The left wing of a survey drone ends open at x 1502 mm from the centreline and needs a closed end, with a navigation light. At the opening the wing runs from y 148 to 297 and is 15 mm deep, with skins 0.9 mm thick. The outline goes on to y 206 and 303 at x 1600, 10 mm deep. Between the skins the wing is empty for 16 mm inboard of the opening, as far aft as y 246, where an elevon's gap begins. The light is 5 mm across and 13 mm long, of which the last 1.5 mm is its dome, looks outboard at y 238, and has a lead from inside the wing. Air load is about 7 N at 4 g, but the tip also meets doors and the ground. Make 120 a year.

This end closes a double-curved section, and left and right differ. At 120 a year a mould would be hard to pay for, so it is printed in PA12, which takes knocks without shattering.

Outside it carries on the wing's surface. Over the last 5 mm the section shrinks, so no sharp rim is left at the end. Inside it is hollow, with walls of about 1 mm. The outer 14 mm or so stays solid, to hold the light and to take scrapes.

A hollow plug reaches 14 mm into the wing and leaves 0.18 mm for glue under each skin. It ends at about 64% of the chord, ahead of the elevon's gap.

The light sits in a 5.1 mm bore, 12 mm deep, and its dome stands 1 mm out of the end. A 3 mm hole goes on from there into the cavity and takes the lead.

The part in build123d (millimetres):

```python
"""Port wing tip."""

import math
from bisect import bisect
from functools import cache
from build123d import *

STATIONS = [(0, -268, 322, 20, -28, 81), (160, -260, 305, 18, -27, 74), (327, -232, 252, 13, -26, 60), (480, -194, 192, 7, -25, 47),
            (620, -152, 149, 1, -23, 35), (760, -110, 144, -5, -22, 29), (1000, -36, 194, -15, -27, 25), (1250, 41, 245, -25, -32, 22),
            (1380, 85, 272, -31, -35, 19), (1500, 147, 297, -37, -37, 15), (1600, 206, 303, -42, -41, 10)]
HALF_SPAN = STATIONS[-1][0]
CAMBER, REFLEX = 0.015, 0.85  # of the chord; the mean line turns up again behind REFLEX
SKIN = 0.9
BOND = 0.15  # glue line
TIP_X = 1502
TIP_PLUG = 14
UP, DOWN = 1, -1
ON = (Align.CENTER, Align.CENTER, Align.MIN)
CUT = Mode.SUBTRACT


def steps(a, b, n):
    return [a + (b - a) * k / n for k in range(n + 1)]


@cache
def station(x):
    """Edges and thickness at x, on smooth curves through the stations."""
    x, rows = abs(x), STATIONS
    k = min(bisect([r[0] for r in rows], x) - 1, len(rows) - 2)

    def rate(i, j):
        near = [(rows[m + 1][j] - rows[m][j]) / (rows[m + 1][0] - rows[m][0]) for m in (i - 1, i) if m < len(rows) - 1]
        return sum(near) / len(near) if i else 0

    h = rows[k + 1][0] - rows[k][0]
    t = (x - rows[k][0]) / h
    return [(1 + 2 * t) * (1 - t) ** 2 * rows[k][j] + t * (1 - t) ** 2 * h * rate(k, j)
            + t * t * (3 - 2 * t) * rows[k + 1][j] + t * t * (t - 1) * h * rate(k + 1, j) for j in range(1, 6)]


def airfoil(s):
    """Half thickness of a NACA four-digit section of thickness 1, at s squared of the chord."""
    return 5 * (0.2969 * s - 0.126 * s ** 2 - 0.3516 * s ** 4 + 0.2843 * s ** 6 - 0.1036 * s ** 8)


def inner(x, s, side):
    """The point of a skin's inner face at s squared of the chord."""
    front, back, z_front, z_back, thick = station(x)
    chord, u = back - front - SKIN, s * s
    mean = z_front + (z_back - z_front) * u + 8.5 * CAMBER * chord * u * (1 - u) * (REFLEX - u)
    return Vector(x, front + SKIN + chord * u, mean + side * (airfoil(s) * (thick - 2 * SKIN - BOND) + BOND / 2))


def normal(x, s, side):
    spanwise = inner(x + 0.5, s, side) - inner(x - 0.5, s, side)
    return spanwise.cross(inner(x, s + 1e-4, side) - inner(x, s - 1e-4, side)).normalized() * side


def outer(x, s, side, depth):
    n = normal(x, s, side)
    return inner(x, s, side) + Vector(0, n.Y, n.Z) * (depth / (1 - n.X ** 2))


def chord_root(x, y):
    front, back = station(x)[:2]
    return math.sqrt(min(max((y - front - SKIN) / (back - front - SKIN), 1e-6), 1))


def height(x, y, side, depth=0.0):
    """z of the face that lies depth outside a skin's inner face."""
    s = chord_root(x, y)
    return inner(x, s, side).Z + (depth / normal(x, s, side).Z if depth else 0)


def mean_point(x, y):
    return Vector(x, y, (height(x, y, UP) + height(x, y, DOWN)) / 2)


def tip_section(x, depth, start=0.0, end=1.0, slim=1.0):
    """A closed section depth outside the skins' inner faces, over part of the chord."""
    sides = []
    for side in (UP, DOWN):
        points = [outer(x, s, side, depth) for s in steps(start, end, 12)]
        middles = [(inner(x, s, UP) + inner(x, s, DOWN)) / 2 for s in steps(start, end, 12)]
        sides.append([Vector(x, p.Y, m.Z + (p.Z - m.Z) * slim) for p, m in zip(points, middles)])
    (a, b), along = sides, steps(0, 1, 12)
    return Wire([Edge.make_spline(a, parameters=along), Edge.make_line(a[-1], b[-1]), Edge.make_spline(b[::-1], parameters=along), Edge.make_line(b[0], a[0])])


LAMP_AT, LAMP_D, LAMP_L = mean_point(HALF_SPAN, 238), 5, 12


@cache
def make_port_wing_tip():
    with BuildPart() as tip:
        add(Solid.make_loft([tip_section(x, SKIN, 0.01) for x in steps(TIP_X + 0.2, HALF_SPAN - 5, 4)]))
        add(Solid.make_loft([tip_section(HALF_SPAN - 5, SKIN, 0.01), tip_section(HALF_SPAN, SKIN, 0.1, 0.96, 0.75)]))
        add(Solid.make_loft([tip_section(x, -BOND - 0.03, 0.14, 0.8) for x in steps(TIP_X - TIP_PLUG, TIP_X + 3, 2)]))  # plug
        add(Solid.make_loft([tip_section(x, -1.2, 0.25, 0.76) for x in steps(TIP_X - TIP_PLUG - 1, HALF_SPAN - 14, 4)]), mode=CUT)
        add(Solid.make_loft([tip_section(x, -0.1, 0.15, 0.92) for x in steps(TIP_X + 4, HALF_SPAN - 15, 4)]), mode=CUT)
        with Locations(Pos(LAMP_AT) * Rot(0, -90, 0)):
            Cylinder(LAMP_D / 2 + 0.05, LAMP_L, align=ON, mode=CUT)
            Cylinder(1.5, 22, align=ON, mode=CUT)
    return tip.part


result = make_port_wing_tip()
```
